The pedestal holds a welding robot's turning upper body, about 135 kg with its load, above a workshop floor. At worst it is tilted with 2,040 Nm, and twisted with 2,160 Nm when a runaway meets its stop. Measured from the waist axis at floor level, x to the rear, four M16 anchors stand on a 300 mm square centred at x = 25; a 272 mm square mounting plate lands 300 mm up, with a 160 mm spigot 10 mm long, four M12 screws at ±115 mm and two M10 screws at (±17.5, −120). A connector box 126 mm wide (140 at its rear rim) and 150 high lies on the foot from x = 80 to 200, held by M5 screws at (71, ±28) and (165, 72); a lead bracket takes M6 screws at (57, 155) and (76, 155). A hand must reach a grease plug under the plate's middle. We need 200 a year.

The box and the grease plug both need the space under the plate, so a closed column is out. Two hollow uprights stand either side instead, joining a 28 mm foot to a 28 mm top.

Grey iron, sand cast on its side, suits 200 a year and gives thick, stiff walls. Cores form the uprights' rooms, which open through foot and top. Faces lean 1.1° from the parting so that the pattern draws.

Each upright is 60 mm across and 92 mm deep at its waist, with 14 mm walls. Before corner rounding the pair has a second moment of 6.4 million mm⁴, so tilting gives 2,040,000 × 46 / 6,400,000 = 15 MPa. A runaway's twist gives about 20 MPa. Both are low for grey iron. The backs sweep in beside the box and spread again to carry the top.

Foot and top are milled. The top has a 160 mm seat, 11 mm deep, so the spigot never bottoms, and a 124 mm opening inside it leads to the grease plug.

CAD program (CadQuery, mm):

```python
"""Pedestal."""

import math
import cadquery as cq


def grid(us, vs):
    return [(u, v) for u in us for v in vs]


def both(size, middle=0):
    return middle - size, middle + size


FOOT, FOOT_X, FOOT_T, CORNER_R = 354, 25, 28, 20
TOP, TOP_Z, TOP_T = 274, 300, 28
PEDESTAL_PARTING, PEDESTAL_DRAFT, PEDESTAL_WALL = -50, 1.1, 14
UPRIGHT_Y, UPRIGHT_FRONT, UPRIGHT_EDGE_R = (67, 127), -98, 8
UPRIGHT_BACK = ((128, 18, 0), (-6, 150, 50), (-6, 222, 40), (88, 250, 14), (88, 284, 0))
UPRIGHT_ROOM = ((98, -10, 0), (98, 27, 0), (-20, 144, 60), (-20, 232, 50), (66, 258, 4), (66, 272, 4), (-54, 272, 6), (-54, 310, 0))
FOOT_HOLE, FOOT_HOLE_X, TOP_HOLE, UPRIGHT_BLEND = 90, -20, 124, 6
ANCHORS = grid(both(150, FOOT_X), both(150))
TOOLING_HOLES = grid((-70, 110), [160]) + grid([180], both(30)) + grid([42], both(26))
PLATE_BOLTS = grid(both(115), both(115))
PLATE_SEAT, PLATE_SEAT_DEPTH, PLATE_SEAT_LEAD = 160, 11, 0.5
PLATE = 272
STOP_R = 120
STOP_TAPS = grid(both(17.5), [-STOP_R])  # the stop's screws pass through the plate into the pedestal
BOX_X = 80
BOX_FLOOR_SPOTS = grid([-9], both(28)) + [(85, 72)]
LOOP_BRACKET_TAPS = grid((-23, -4), [155])


def outline(workplane, *corners):
    """A polygon of corners (u, v) or (u, v, radius)."""
    points = [cq.Vector(*c[:2]) for c in corners]
    for k, (corner, p) in enumerate(zip(corners, points)):
        radius = corner[2] if len(corner) > 2 else 0
        a, b = (points[k - 1] - p).normalized(), (points[(k + 1) % len(points)] - p).normalized()
        half = a.getAngle(b) / 2
        start = p + a * (radius / math.tan(half))
        workplane = workplane.lineTo(start.x, start.y) if k else workplane.moveTo(start.x, start.y)
        if radius:
            middle = p + (a + b).normalized() * (radius / math.sin(half) - radius)
            end = p + b * (radius / math.tan(half))
            workplane = workplane.threePointArc((middle.x, middle.y), (end.x, end.y))
    return workplane.close()


def spun(*profile):
    """Revolves corners (r, z) about z."""
    return cq.Workplane("XZ").polyline(profile).close().revolve(360, (0, 0), (0, 1))


def point_length(d, angle=140):
    return d / 2 / math.tan(math.radians(angle / 2))


def pedestal_lean(x):
    return abs(x - PEDESTAL_PARTING) * math.tan(math.radians(PEDESTAL_DRAFT))


def pedestal_band(level, xs, across, radius=0):
    """A rectangle whose long sides are drafted both ways from the pedestal's parting."""
    (a, b), (low, high) = xs, across
    return outline(cq.Workplane("XY", origin=(0, 0, level)),
                   (a, low + pedestal_lean(a), radius), (PEDESTAL_PARTING, low), (b, low + pedestal_lean(b), radius),
                   (b, high - pedestal_lean(b), radius), (PEDESTAL_PARTING, high), (a, high - pedestal_lean(a), radius))


def pedestal_skin():
    upright_side = outline(cq.Workplane("XZ"), *UPRIGHT_BACK, (-FOOT, TOP_Z - 16), (-FOOT, 18)).extrude(-FOOT)
    upright = (
        pedestal_band(18, (UPRIGHT_FRONT, TOP / 2 + 30), UPRIGHT_Y, 12)
        .extrude(TOP_Z - 16 - 18)
        .intersect(upright_side)
        .edges("not |Y")
        .filter(lambda e: e.Center().x > PEDESTAL_PARTING + 1 and FOOT_T < e.Center().z < TOP_Z - TOP_T + 5)
        .fillet(UPRIGHT_EDGE_R)
    )

    foot = pedestal_band(0, both(FOOT / 2 - 2, FOOT_X), both(FOOT / 2), CORNER_R).extrude(FOOT_T + 1)
    top = pedestal_band(TOP_Z - TOP_T - 1, both(PLATE / 2), both(TOP / 2 + 1), CORNER_R).extrude(TOP_T + 1)
    lean, (a, b) = pedestal_lean(PEDESTAL_PARTING + FOOT), both(FOOT, PEDESTAL_PARTING)
    under = TOP_Z - TOP_T
    gap = (
        cq.Workplane("XZ")
        .polyline([(a, FOOT_T - lean), (PEDESTAL_PARTING, FOOT_T), (b, FOOT_T - lean),
                   (b, under + lean), (PEDESTAL_PARTING, under), (a, under + lean)])
        .close()
        .extrude(FOOT, both=True)
    )
    return (
        foot.union(top)
        .cut(gap)
        .union(upright)
        .union(upright.mirror("XZ"))
        .edges()
        .filter(lambda e: 20 < e.Center().z < FOOT_T and UPRIGHT_Y[0] - 1 < abs(e.Center().y) < UPRIGHT_Y[1] + 1)
        .fillet(UPRIGHT_BLEND)
    )


def pedestal_room():
    front = UPRIGHT_FRONT + PEDESTAL_WALL
    side = outline(cq.Workplane("XZ"), *UPRIGHT_ROOM, (-FOOT, UPRIGHT_ROOM[-1][1]), (-FOOT, UPRIGHT_ROOM[0][1])).extrude(-FOOT)
    return (
        pedestal_band(-20, (front, TOP / 2), (UPRIGHT_Y[0] + PEDESTAL_WALL, UPRIGHT_Y[1] - PEDESTAL_WALL), 6)
        .extrude(TOP_Z + 40)
        .intersect(side)
    )


BOX = cq.Plane(cq.Location((BOX_X, 0, FOOT_T - pedestal_lean(BOX_X)), (0, PEDESTAL_DRAFT, 0)))  # it lies on the foot's draft


def make_pedestal():
    room = pedestal_room()
    piece = pedestal_skin().cut(room).cut(room.mirror("XZ"))

    # the foot's through holes
    for d, spots in (
        (FOOT_HOLE, [(FOOT_HOLE_X, 0)]),
        (8, TOOLING_HOLES),
        (18, ANCHORS),
        (5, [(BOX_X + u, v) for u, v in BOX_FLOOR_SPOTS]),
    ):
        piece = piece.cut(cq.Workplane("XY").pushPoints(spots).circle(d / 2).extrude(FOOT_T + 1))

    # drilled sinks under the tooling holes
    sink = spun((0, 0), (7, 0), (7, 8), (0, 8 + point_length(14, 118)))
    piece = piece.cut(cq.Workplane("XY").pushPoints(TOOLING_HOLES).eachpoint(sink.val(), True))

    # M6 taps for the loop bracket, square to the foot's draft
    piece = piece.cut(cq.Workplane(BOX).workplane(offset=-26).pushPoints(LOOP_BRACKET_TAPS).circle(3).extrude(28))

    # the plate's seat and the hole below it
    r = PLATE_SEAT / 2
    seat = spun((0, 0), (r + PLATE_SEAT_LEAD, 0), (r, -PLATE_SEAT_LEAD), (r, -PLATE_SEAT_DEPTH),
                (TOP_HOLE / 2, -PLATE_SEAT_DEPTH), (TOP_HOLE / 2, -TOP_T - 1), (0, -TOP_T - 1))
    piece = piece.cut(seat.translate((0, 0, TOP_Z)))

    # M12 through taps for the plate, M10 blind taps for the stop
    top = cq.Workplane("XY", origin=(0, 0, TOP_Z))
    piece = piece.cut(top.pushPoints(PLATE_BOLTS).circle(6).extrude(-TOP_T - 1))
    tap = spun((0, 0), (5, 0), (5, -22), (4.25, -22), (4.25, -26.5), (0, -26.5 - point_length(8.5)))
    return piece.cut(cq.Workplane("XY", origin=(0, 0, TOP_Z)).pushPoints(STOP_TAPS).eachpoint(tap.val(), True))


result = make_pedestal()
```
